Three planet gears on fixed centres drive a robot's wheel through an internal gear. Design that gear.

- Planets: 45 teeth, module 0.8, 20° pressure angle, 37.6 mm across the tips, 8.5 mm face, centres on a 26.4 mm radius.
- It sits in the aluminium wheel's 94.0 mm bore, which is 10.5 mm long and ends in a shoulder.
- Peak wheel torque is 12 N m, in both directions.
- It must not slip when the wheel is hot and the aluminium has grown.
- It runs in grease behind seals.
- 400 are needed a year.

The planets fix the pitch radius: 26.4 + 18 = 44.4 mm, which at module 0.8 is 111 teeth. Three planets share 12 N m, so each mesh carries 12 / 0.0444 / 3 = 90 N.

The blank is turned from 42CrMo4 and the teeth are cut on a gear shaper, whose cutter runs out freely through a ring open at both ends. A broach for 111 teeth would cost too much for 400 rings a year. The grease protects it from rust. At 9.5 mm long it overlaps the planets by 0.5 mm at each side.

The tips stand on 87.36 mm and the roots on 90.8 mm. That leaves 0.2 mm beyond the planets' tips and 1.6 mm of rim behind the roots. So thin a rim relies on the wheel round it.

The outside is 94.06 mm, a 0.06 mm press fit. A hot wheel loosens that, so the inboard half is knurled, while the plain half pilots the ring into the bore.

The part in build123d (millimetres):

```python
"""Ring gear; z runs outboard. The knurl on its inboard half, which holds it in a hot wheel, isn't drawn; the plain half pilots it."""

from math import acos, cos, degrees, hypot, radians, sin, tan
from build123d import *

MODULE = 0.8
SUN_TEETH = 21
PLANET_TEETH = 45
BACKLASH = 0.06
RING_TEETH = SUN_TEETH + 2 * PLANET_TEETH
RING_D = 94
RING_ZS = (-10.5, -1)
PRESS = 0.03
CUT = Mode.SUBTRACT


def polar(r, angle):
    return r * cos(radians(angle)), r * sin(radians(angle))


def outline(corners, plane=Plane.XY):
    """A polygon; a corner's third number is its radius."""
    points = [c[:2] for c in corners]
    turn = sum(a[0] * b[1] - a[1] * b[0] for a, b in zip(points, points[1:] + points[:1]))
    with BuildSketch(plane) as sketch:
        Polygon(*(points if turn > 0 else points[::-1]))
        for x, y, r in (c for c in corners if len(c) > 2):
            fillet(sketch.vertices().sort_by_distance((x, y, 0))[0], r)
    return sketch.sketch


def stepped(*rows, bore=False, edge=0.4):
    """Corners (radius, z) of a turned face through rows (diameter, from, to), with a lead-in on each edge."""
    way, corners = -1 if bore else 1, []
    for k, (d, z0, z1) in enumerate(rows):
        drops = [way * (d - rows[n][0]) / 2 if 0 <= n < len(rows) else edge for n in (k - 1, k + 1)]
        a, b = (min(edge, drop) if drop > 0.09 else 0 for drop in drops)
        corners += [(d / 2 - way * a, z0), (d / 2, z0 + a), (d / 2, z1 - b), (d / 2 - way * b, z1)]
    return list(dict.fromkeys((round(r, 4), round(z, 4)) for r, z in corners))


def turned(outside, inside=None):
    """Half section for a revolve about z."""
    return outline([*outside, *(inside or [(0, outside[0][1]), (0, outside[-1][1])])[::-1]], Plane.XZ)


def flanks(teeth, inner, outer, thick, first=0):
    """Involute flanks between two radii, as point lists: two for each tooth, which is thick at the pitch circle."""
    pitch_r = MODULE * teeth / 2
    base = pitch_r * cos(radians(20))
    roll = lambda r: tan(acos(min(base / r, 1))) - acos(min(base / r, 1))
    radii = [max(inner, base) + (outer - max(inner, base)) * f for f in (0, 0.5, 1)]
    half = [(r, degrees(thick / 2 / pitch_r + roll(pitch_r) - roll(r))) for r in radii]
    return [[polar(r, first + 360 * k / teeth + way * a) for r, a in half[::-way]] for k in range(teeth) for way in (-1, 1)]


def toothed(teeth, inner, outer, thick, z, first=0):
    """A gear's outline at height z, with a tooth at the angle first."""
    sides = flanks(teeth, inner, outer, thick, first)
    with BuildSketch(Plane.XY.offset(z)) as sketch:
        with BuildLine():
            edges = []
            for k, side in enumerate(sides):
                after = sides[(k + 1) % len(sides)][0]
                edges.append(Edge.make_three_point_arc(*side))
                if k % 2 and hypot(*after) > inner + 0.01:
                    roots = [Vector(p).normalized() * inner for p in (side[-1], after)]
                    edges += [Edge.make_line(a, b) for a, b in zip([side[-1], *roots], [*roots, after])]
                else:
                    edges.append(Edge.make_line(side[-1], after))
            add(edges)
        make_face()
    return sketch.sketch


TOOTH = radians(180) * MODULE / 2 - BACKLASH
RING_TIP_D = MODULE * (RING_TEETH - 1.8)
RING_OUT, RING_IN = stepped((RING_D + 2 * PRESS, *RING_ZS), edge=0.5), [(RING_TIP_D / 2, z) for z in RING_ZS]
RING_GAPS = (RING_TEETH, RING_TIP_D / 2 - 0.1, MODULE * (RING_TEETH / 2 + 1.25), TOOTH + 2 * BACKLASH)

with BuildPart() as ring:
    revolve(turned(RING_OUT, RING_IN), Axis.Z)
    extrude(toothed(*RING_GAPS, RING_ZS[0]), RING_ZS[1] - RING_ZS[0], mode=CUT)

result = ring.part
```
